- The visible lid of a small quadcopter; it hides the deck, plugs and GPS aerial, and comes off for repair.
- Datum: craft's middle, y to the tail, z from the ground.
- It lies on a deck whose top is at z 44.8 in the middle. The deck curves at 160 mm radius across the body, falls at 160 mm radius ahead of y -25 and at 520 mm behind y 20.
- The recess round it runs from y -64.8 to 59.1 and is 43 wide at y 5. Its rim stands 0.8 above the deck.
- Catches: six ledges, undersides 10 mm below the finished roof, inner faces at x ±16.1, at y -51, 5.5 and 46.5; each window is at least 4.6 long, with its outer edge at x ±15.95. For the hooks' roots that edge is cut back to x ±16.7 above z 40.4, 43.1 and 42.2, from nose to tail.
- Power button: 8.6 x 5.4 with round ends, at y 28, top z 45.5.
- GPS aerial: top at z 42.3, under y -45 to -27. It must see the sky through the cover.
- 50,000 a year; seen from above at all times.

The aerial rules out metal, so the cover is moulded in ABS, in a polished cavity, and painted silver; neither the paint nor its primer may conduct. It is 1.1 mm thick, which puts its rim 0.3 above the recess's edge, with 0.1 mm of gap all round.

Screws would show, so six hooks hold it. Each is 4 mm wide and about 1 mm thick, and bends over roughly 8 mm. Snapping past the window's edge takes 0.55 mm, a strain of 1.5 x 1.05 x 0.55 / 8² = 1.4%, which ABS takes for the few times the cover comes off. The barb's holding face slopes, so the cover can be prised off without breaking a hook. Each hook's thick root reaches below the rim, so that a level slide in the mould can form the barb. But that root is 1.65 mm thick where it meets the 1.1 mm skin, and a visible face stays free of sink marks only up to about 0.6 of the skin, 0.66 mm. Under silver alone, six marks would show. So a filling primer goes on first, rubbed flat over some 6 x 8 mm above each hook: 300,000 spots a year. It is kept off the cover's edge, where the gap is only 0.1 mm.

The button's hole has 0.12 mm of clearance a side. A ring about 1.2 mm wide and 0.4 deep is sunk round it, which lets a finger find the button and press it below the roof.

The model, in CadQuery:

```python
"""Top cover."""

from math import hypot, radians, tan
import cadquery as cq

SEAM = 28.3
CREASE = 37.8
CROWN = 45.9
NOSE = -66
ROOF_ACROSS = 160  # radius of the roof across the body
ROOF_FRONT, ROOF_REAR = (-25, 160), (20, 520)  # where the roof starts to fall, and its radius
PLAN = [  # half outlines from nose to tail: crease, edge of the cover, belly
    ((22.7, NOSE), (20.0, NOSE), (16.5, NOSE)),
    ((25.2, -59.5), (20.3, -59.5), (18.6, -59.5)),
    ((27.3, -51), (20.6, -51), (21.2, -51)),
    ((28.8, -39), (21.0, -39), (23.4, -39)),
    ((29.5, -20), (21.3, -20), (24.2, -20)),
    ((29.6, 5), (21.4, 5), (24.2, 5)),
    ((29.3, 30), (21.2, 30), (23.9, 30)),
    ((28.2, 47), (19.8, 45), (23.4, 45)),
    ((26.3, 57), (18.3, 53), (22.2, 54)),
    ((22.5, 62), (15.5, 56.8), (19.0, 58.5)),
    ((13, 65), (9, 58.5), (11, 60.8)),
    ((0, 66), (0, 59), (0, 61.5)),
]
COVER_T = 1.1
COVER_FRONT = -64.7
BUTTON_Y = 28
BUTTON_SIZE = (8.6, 5.4)
BUTTON_LEDGE, LEDGE_DEPTH = 1.3, 0.5
HOOK_X, HOOK_YS, HOOK_W, HOOK_DROP, BARB = 16, (-51, 5.5, 46.5), 4, 10, 0.4


def roof_z(x, y):
    front, rear = min(y - ROOF_FRONT[0], 0), max(y - ROOF_REAR[0], 0)
    return CROWN - x**2 / (2 * ROOF_ACROSS) - front**2 / (2 * ROOF_FRONT[1]) - rear**2 / (2 * ROOF_REAR[1])


def under_roof(drop):
    """All that lies more than drop below the roof."""
    sections = []
    for y in range(-72, 73, 9):
        a, b, c = [(x, roof_z(x, y) - drop) for x in (-36, 0, 36)]
        section = (
            cq.Workplane("XZ", origin=(0, y, 0))
            .moveTo(*a)
            .threePointArc(b, c)
            .lineTo(36, SEAM - 5)
            .lineTo(-36, SEAM - 5)
            .close()
        )
        sections.append(section.val())
    return cq.Workplane(obj=cq.Solid.makeLoft(sections))


def outline(half, z, front=NOSE):
    """A level outline: a straight nose, and a curve down each side to the tail."""
    crease, steps = [row[0] for row in PLAN], [0.0]
    for a, b in zip(crease, crease[1:]):
        steps.append(steps[-1] + hypot(b[0] - a[0], b[1] - a[1]))
    points = [cq.Vector(x, y, z) for x, y in half]
    start = (points[1] - points[0]) * (1 / steps[1])
    end = cq.Vector(-points[-2].x / (steps[-1] - steps[-2]), 0, 0)
    points[0] = points[0] + start * ((front - points[0].y) / start.y)
    left = cq.Edge.makeSpline(points, tangents=[start, end], parameters=steps, scale=False)
    nose = cq.Edge.makeLine(cq.Vector(-points[0].x, front, z), points[0])
    return cq.Wire.assembleEdges([nose, left, left.mirror("YZ")])


def cover_prism():
    edge = outline([row[1] for row in PLAN], CREASE - 1, COVER_FRONT)
    return cq.Workplane("XY").add(edge).toPending().extrude(12)


def hook_catch(y):
    return roof_z(HOOK_X, y) - HOOK_DROP


def hook_shoulder(y):
    """The hook's root reaches below the cover's rim, so that a level slide can form the barb."""
    return min(roof_z(21.4, y + dy) for dy in (-3, 3)) - COVER_T - 0.1


def hook(y):
    """A hook of the cover; its barb lies under a catch of the deck, on a ramp that lets it be prised off."""
    x, tip, z = HOOK_X - 0.1, HOOK_X + BARB + 0.1, hook_catch(y) - 0.02
    section = [(x - 1.05, roof_z(x, y) - 0.6), (tip, roof_z(x, y) - 0.6), (tip, hook_shoulder(y)), (x, hook_shoulder(y) - 0.05),
               (x, z), (tip, z - 0.35), (tip, z - 0.7), (x - 0.2, z - 1.9), (x - 0.9, z - 1.9)]
    height, width = CROWN - (z - 2), HOOK_W - 2 * 0.12
    growth = 2 * height * tan(radians(0.6))
    drafted = (
        cq.Workplane("XY", origin=(15, y, z - 2))
        .rect(10, width)
        .workplane(offset=height)
        .rect(10 + growth, width + growth)
        .loft(ruled=True)
    )
    return (
        cq.Workplane("XZ", origin=(0, y + HOOK_W / 2, 0))
        .polyline(section)
        .close()
        .extrude(HOOK_W)
        .intersect(drafted)
    )


def button_slot(plane, growth):
    """The button's outline, grown on every side."""
    return plane.slot2D(BUTTON_SIZE[0] + 2 * growth, BUTTON_SIZE[1] + 2 * growth)


def make_top_cover():
    cover = cover_prism().intersect(under_roof(0)).cut(under_roof(COVER_T))

    # the sink marks above them are filled and rubbed flat before the silver
    for y in HOOK_YS:
        side = hook(y)
        cover = cover.union(side).union(side.mirror("YZ"))

    opening = button_slot(cq.Workplane("XY", origin=(0, BUTTON_Y, CROWN - 2)), 0.12).extrude(2)

    # sunk ring round the button
    ledge = button_slot(cq.Workplane("XY", origin=(0, BUTTON_Y, CROWN - LEDGE_DEPTH)), BUTTON_LEDGE)
    ledge = button_slot(ledge.workplane(offset=LEDGE_DEPTH + 0.1), BUTTON_LEDGE + 0.25).loft(ruled=True)

    return cover.cut(opening).cut(ledge)


result = make_top_cover()
```
